On top of a moving placement head, a small circuit board and the end of a cable chain need a common support. Measured from the front edge of the head plate's top, which is 50 mm wide and 8 deep with M3 threads at x = ±8, y = 4, the 64 x 50 mm board is centred at y = 16 on 12 mm standoffs at x = ±20, y = -2 and 34, and its plugs go in from above. The chain lands 42.5 mm above the plate, on M3 screws at x = -7, y = 52.5 and 64.5, and may press or pull there with 10 N as the head starts and stops; 150 machines are built a year.

Two levels 42.5 mm apart suggest a C of folded sheet, open to the front. I use 2 mm 5052, which folds at a 2 mm radius without cracking, laser-cut and then anodised.

The lower leaf is 52 mm wide, 1 mm more than the head plate on each side, and carries the standoffs. The wall rises behind the board with its outside at y = 74. The upper leaf comes forward only to y = 46, far enough for the chain's screws. That is 5 mm behind the board's rear edge, so every plug can be reached from above.

The chain's 10 N acts 54.5 mm behind the fixing screws. Across their holes 45 mm of sheet remain: 10 x 54.5 / (45 x 2² / 6) = 18 MPa, far below yield. Standoffs and chain nuts are pressed into the sheet, because 2 mm is thin for M3 threads that get undone in service. An M3 clinch standoff needs about 6 mm from its middle to the rim, or the edge bulges and the grip suffers. A sheet only as wide as the head plate would leave 5 mm at the sides, hence the 52 mm. For the front two standoffs, at y = -2, the lower leaf reaches forward to y = -8.

The model, in OpenSCAD:

```openscad
// Head shelf.

$fn = 96;
eps = 0.01;

CLEARANCE_3 = 3.4;
CLINCH_HOLE_3 = 4.2;
MGN15_H = 10 + 6;  // over the block
BEAM_W = 48;
BEAM_TOP = 44;
HEAD_X = -155;
HEAD_T = 8;
HEAD_TOP = 102;
HEAD_OUT = BEAM_W / 2 + MGN15_H + HEAD_T;
SHELF_T = 2;
SHELF_W = 52;
SHELF_Y = [-8, 74];
SHELF_SCREW = 8;  // the clinched standoffs sit 6 from the rim
SHELF_LIP = 24;
HEAD_BOARD_AT = [0, 16];
HEAD_POSTS = [for (i = [-1, 1], j = [-1, 1]) [i * 20, j * 18]];
CHAIN_PITCH = 20;
CHAIN_LOOP = 8;
CHAIN_SCREWS = 6;
X_CHAIN_START = [218, 10.5];  // on the beam
X_CHAIN_RUNS = [24, 4];       // links before and after the loop

SHELF_TOP = BEAM_TOP + CHAIN_PITCH / tan(90 / CHAIN_LOOP);
height = SHELF_TOP - HEAD_TOP;
bend = SHELF_T;            // inside radius
back = bend + SHELF_T;     // setback of a square bend

// Where the chain's last link is screwed down.
chain_end = [
    X_CHAIN_START[0] - (X_CHAIN_RUNS[0] - X_CHAIN_RUNS[1] - 1) * CHAIN_PITCH - HEAD_X,
    X_CHAIN_START[1] + HEAD_OUT
];

function arc(centre, r, from, to, steps = 24) =
    [for (k = [0 : steps]) let (a = from + (to - from) * k / steps)
        centre + r * [cos(a), sin(a)]];

// The bent sheet from the side: y across, z up.
module section() {
    low = [SHELF_Y[1] - back, back];
    high = [SHELF_Y[1] - back, height - back];
    lip = high[0] - SHELF_LIP;
    polygon(concat(
        [[SHELF_Y[0], 0]],
        arc(low, back, -90, 0),
        arc(high, back, 0, 90),
        [[lip, height], [lip, height - SHELF_T]],
        arc(high, bend, 90, 0),
        arc(low, bend, 0, -90),
        [[SHELF_Y[0], SHELF_T]]
    ));
}

// Holes through the sheet whose top is at z.
module drill(z, points, d) {
    for (p = points)
        translate([p[0], p[1], z - SHELF_T - eps])
            cylinder(d = d, h = SHELF_T + 2 * eps);
}

module head_shelf() {
    difference() {
        rotate([90, 0, 90])
            linear_extrude(SHELF_W, center = true)
                section();
        drill(SHELF_T, [for (i = [-1, 1]) [i * SHELF_SCREW, HEAD_T / 2]], CLEARANCE_3);
        drill(SHELF_T, [for (p = HEAD_POSTS) HEAD_BOARD_AT + p], CLINCH_HOLE_3);
        drill(height, [for (i = [-1, 1]) chain_end + [0, i * CHAIN_SCREWS]], CLINCH_HOLE_3);
    }
}

head_shelf();
```
